A desktop plotter's bridge rolls along two parallel rails, which also hold the machine's two end plates together. Design the rail. Heights are from its centre line.

- The end plates stand 370 mm apart. Each is held by two M5 screws at +10 and −10 mm, reaching 10 mm into the rail.
- V-wheels, 24 mm in diameter with 90 degree flanks and a 5 mm crown, run above and below. Their axles are at +30 and −30 mm, centred on the rail's width.
- An open toothed belt, 6 mm wide and 1.3 mm thick, lies along the top. At the bridge it rises out of the rail: it passes under the two upper wheels, with its back on their crowns, and over the motor's pulley between them. Square M5 nuts, 8 x 8 x 2.7 mm, clamp it near both ends.
- Brackets are screwed to the inner side at +10 and −10 mm with the same nuts, at positions set during assembly.
- A bridge plate passes 12.5 mm from the rail's middle plane.
- Load: up to 14 N of bridge weight, with the carriage at this side, and 20 N of belt pull.
- Office use; 600 a year.

Wheels, belt and nuts all want grooves along the full length, and a stock 20 x 40 mm V-slot profile in 6063-T6 has them. Milling those grooves into bar for 600 rails would cost far more than sawing to 370 mm.

The wheels reach 2 mm into the 40 mm high section, where the 9 mm wide, 45 degree slot mouths seat their flanks. The neck behind is 6.2 mm wide and passes the 6 mm belt. The slot is 6 mm deep, so away from the bridge the belt's back lies about 4.7 mm down. Under the upper wheels it rises to their crowns, 2 mm down; its teeth then reach 3.3 mm down and stay 2.7 mm off the slot's floor. Behind the lips the slot opens to 11 mm for the square nuts, which slide to any position.

At 20 mm wide, the rail leaves 2.5 mm to the passing bridge plate. Two 4.2 mm cores, 20 mm apart, lie where the end screws need them. They are tapped M5 to 14 mm, 4 mm deeper than the screws reach.

The model, in build123d:

```python
"""Rail."""

from build123d import *

M5 = 5
RAIL_L = 370
RAIL_W = 20
RAIL_H = 40
CORE_D, CORE_PITCH, CORE_TAP = 4.2, 20, 14
SLOT_MOUTH, SLOT_NECK, SLOT_ROOM, SLOT_FLOOR, SLOT_LIP, SLOT_DEEP = 9, 6.2, 11, 6.1, 1.8, 6


def end(x):
    """Sketch plane in y and z."""
    return Plane.YZ.offset(x)


def outline(corners):
    """A face through corners (u, v) or (u, v, radius)."""
    points = [c[:2] for c in corners]
    turning = sum(a[0] * b[1] - a[1] * b[0] for a, b in zip(points, points[1:] + points[:1]))
    with BuildSketch() as shape:
        Polygon(*(points if turning > 0 else points[::-1]), align=None)
        for u, v, radius in (c for c in corners if len(c) == 3):
            fillet(shape.vertices().sort_by_distance((u, v, 0))[0], radius)
    return shape.sketch


def both_sides(half, axis=0):
    """Corners and their mirror image."""
    return half + [tuple(-v if k == axis else v for k, v in enumerate(c)) for c in half[::-1]]


def discs(spots, d):
    with BuildSketch() as shape:
        with Locations(*spots):
            Circle(d / 2)
    return shape.sketch


def prism(sketch, plane, start, stop, mode=Mode.ADD):
    """Extrudes a sketch from plane(start) to plane(stop)."""
    way = plane(stop).origin - plane(start).origin
    extrude(plane(start) * sketch, amount=way.length, dir=way.normalized(), mode=mode)


def cut(sketch, plane, start, stop):
    prism(sketch, plane, start, stop, Mode.SUBTRACT)


SIDES = (-1, 1)


def profile_section():
    mouth, neck, room, floor = SLOT_MOUTH / 2, SLOT_NECK / 2, SLOT_ROOM / 2, SLOT_FLOOR / 2
    slot = outline(both_sides([(mouth, 0), (neck, neck - mouth), (neck, -SLOT_LIP), (room, -SLOT_LIP), (room, room - floor - SLOT_DEEP), (floor, -SLOT_DEEP)]))
    void = outline(both_sides([(2.8, 6.1), (6.2, 2.7), (8.2, 2.7), (8.2, -2.7), (6.2, -2.7), (2.8, -6.1)]))
    with BuildSketch() as section:
        RectangleRounded(RAIL_W, RAIL_H, 1)
        with PolarLocations(RAIL_H / 2, 2, 90):
            add(slot, rotation=-90, mode=Mode.SUBTRACT)
        with GridLocations(0, CORE_PITCH, 1, 2):
            Circle(CORE_D / 2, mode=Mode.SUBTRACT)
            with PolarLocations(RAIL_W / 2, 2):
                add(slot, rotation=-90, mode=Mode.SUBTRACT)
        add(void, mode=Mode.SUBTRACT)
    return section.sketch


length = RAIL_L

with BuildPart() as bar:
    prism(profile_section(), end, -length / 2, length / 2)
    for s in SIDES:
        cut(discs([(0, -CORE_PITCH / 2), (0, CORE_PITCH / 2)], M5), end, s * length / 2, s * (length / 2 - CORE_TAP))

result = bar.part
```
